Two identical supports are used in each lamp, 200 a year, both on M10 x 1 pipes that run right through them. The lower one is tightened to 4 N·m (about 1,500 N) on a spindle face 18 mm across, and carries the deck; the upper one clamps a thin disc and carries a star disc and a lamp socket. Measured down from its top face, each is 30.5 mm high. On that face lies a toothed washer, 18 mm across and 0.9 mm thick, which must bite the plate above to carry the earth. The upper one also takes an M3 earth screw 12.5 mm from the axis, which enters 5.7 mm. Coils and nuts beside them leave a radius of 25.5 mm.

The support has to be nut, table and earth terminal at once, and one shape for both places saves a set-up. It is turned from brass C360 bar and darkened, with threads and contact faces left bare.

From an 18 mm foot the outline flares in a wide cove to a rim 47 mm across, which keeps 2 mm from the neighbours. The flat on top is 32 mm across and steadies the plate that lies on it.

The M10 x 1 thread is only 15.1 mm long, or 1.5 diameters. The lowest 14.5 mm is bored 10.5 mm and slides over the pipe, which spares a long tapping.

A recess 18.5 mm across and 0.9 mm deep takes the washer's thickness, so its teeth bite while the plate still lands on solid brass. The M3 hole is threaded 7 mm deep, more than the screw enters, and lies in the flat outside the recess.

The part in CadQuery (millimetres):

```python
"""Flared cup. It stands with its foot on z = 0; its top face is at z = 30.5."""

import math
import cadquery as cq

PIPE_D = 10
PIPE_CLEAR = 10.5
LOCK_T = 0.9
LOCK_SEAT = 18.5
TAP_ROOM = 2  # drilled on under a tap
CUP = [(9, 0), (10.8, 18.5, 21), (23.5, 25.3, 2), (23.5, 29.5, 2), (16, 30.5)]
CUP_H = CUP[-1][1]
CUP_TAP = 16
EARTH_R = 12.5
EARTH_ANGLE = 45
EARTH_TAP = 7
PAN_SCREW = 3
PAN_PITCH = 0.5


def polar(r, angle):
    return r * math.cos(math.radians(angle)), r * math.sin(math.radians(angle))


def tapped(d, pitch, depth):
    """A blind thread from z = 0 upward, with room for the tap's lead."""
    drill = d - pitch
    bottom = depth + TAP_ROOM
    return (
        cq.Workplane("XZ")
        .polyline([(0, 0), (d / 2, 0), (d / 2, depth), (drill / 2, depth),
                   (drill / 2, bottom), (0, bottom + 0.3 * drill)])
        .close()
        .revolve(360, (0, 0, 0), (0, 1, 0))
    )


EARTH_AT = polar(EARTH_R, EARTH_ANGLE)

profile = cq.Sketch().polygon([(0, 0), *[row[:2] for row in CUP], (0, CUP_H), (0, 0)])
for x, z, r in CUP[1:-1]:
    profile = profile.vertices(cq.selectors.NearestToPointSelector((x, z, 0))).fillet(r).reset()

cup = (
    cq.Workplane("XZ")
    .placeSketch(profile)
    .revolve(360, (0, 0, 0), (0, 1, 0))
    .faces(">Z").workplane(origin=(0, 0, CUP_H))
    .cboreHole(PIPE_D, LOCK_SEAT, LOCK_T)
    .faces("<Z").workplane(origin=(0, 0, 0))
    .hole(PIPE_CLEAR, CUP_H - CUP_TAP)
)

earth = (
    tapped(PAN_SCREW, PAN_PITCH, EARTH_TAP)
    .rotate((0, 0, 0), (1, 0, 0), 180)
    .translate((*EARTH_AT, CUP_H))
)

result = cup.cut(earth)
```
